We need a flat seal between the terminal box of a motor and its lid, 6,000 a year, against dust and water jets.

Both faces measure nominally 56 by 77 mm, and their common centre is the datum. Casting draft takes 0.3 mm off the lid's face all round, and narrows the box's face to 54.6 mm at the end where the cables enter. The box's opening is 47 by 68 mm, with corners cut off by 6.3 mm. The lid's opening stays within it, except at the cable end, where it reaches 35.3 mm from the centre over a width of 33.6 mm. M4 screws pass at (±23.5, ±33.5). Metal stops on the lid, beside each screw and towards the outer corner, hold the faces exactly 1 mm apart; they come no further inward than 1.9 mm from the screw's centre in either direction. The lid is a thin casting, so the seal must close with little force. The lid comes off whenever the motor is wired.

A fixed gap of 1 mm and a light lid call for something soft. I use closed-cell EPDM foam 1.5 mm thick, which the stops squeeze by a third. Solid rubber would push much harder for the same squeeze and lift the lid between its screws.

The seal must run inside the screws, since water can creep down their holes. Each outer corner is therefore notched, with its edges 2.2 mm from the screw's centre, which clears both screw and stop. Along the sides the foam is 4.5 mm wide and at the ends 4.8 mm. At the cable end the lid presses only 2.9 mm of this, since its opening reaches further out. At the corners the foam is about 2.3 mm wide, with a rounding of 2.1 mm in the notch counted in; 1.9 mm of it lies on the box, which is the narrowest place of the seal. The inner edge reaches 0.3 mm into the box's opening, and 0.4 mm at the cut corners. The foam stops 0.3 mm short of the nominal long sides; towards the cable end it stands out past the narrower box by up to 0.3 mm, and at both ends as far past the lid, which does no harm. The outline is flat and is die-cut in one piece, without a joint.

CAD program (build123d, mm):

```python
"""Box gasket."""

from build123d import *

BOX_W = 56
BOX_L = 77
BOX_WALL = 4.5
BOX_SCREW_X, BOX_SCREW_Y = 23.5, 33.5
BOX_CORNER = 6.3  # of the opening, at each screw
GASKET_T = 1.5


def mirrored(half):
    """An outline from its right half."""
    return half + [(-p[0], *p[1:]) for p in reversed(half)]


def outline(points):
    """A sketch through (x, y) or (x, y, corner radius)."""
    area = sum(a[0] * b[1] - a[1] * b[0] for a, b in zip(points, points[1:] + points[:1]))
    with BuildSketch() as sketch:
        Polygon(*[p[:2] for p in (points if area > 0 else points[::-1])], align=None)
        for x, y, radius in (p for p in points if len(p) == 3):
            fillet(sketch.vertices().sort_by_distance((x, y, 0))[0], radius)
    return sketch.sketch


def box_opening_points(less=0.0):
    x, y = BOX_W / 2 - BOX_WALL - less, BOX_L / 2 - BOX_WALL - less
    return mirrored([(x - BOX_CORNER, -y, 3), (x, BOX_CORNER - y, 3), (x, y - BOX_CORNER, 3), (x - BOX_CORNER, y, 3)])


def gasket_corner(side):
    """The gasket passes inside each screw."""
    x, y, r = BOX_W / 2 - 0.3, side * BOX_L / 2, 2.2
    floor = side * (BOX_SCREW_Y - r)
    return [(BOX_SCREW_X - r, y), (BOX_SCREW_X - r, floor, 2.1), (x, floor)][::-side]


BOX_GASKET = mirrored(gasket_corner(-1) + gasket_corner(1))

with BuildPart() as gasket:
    with BuildSketch():
        add(outline(BOX_GASKET))
        add(outline(box_opening_points(0.3)), mode=Mode.SUBTRACT)
    extrude(amount=GASKET_T)

result = gasket.part
```
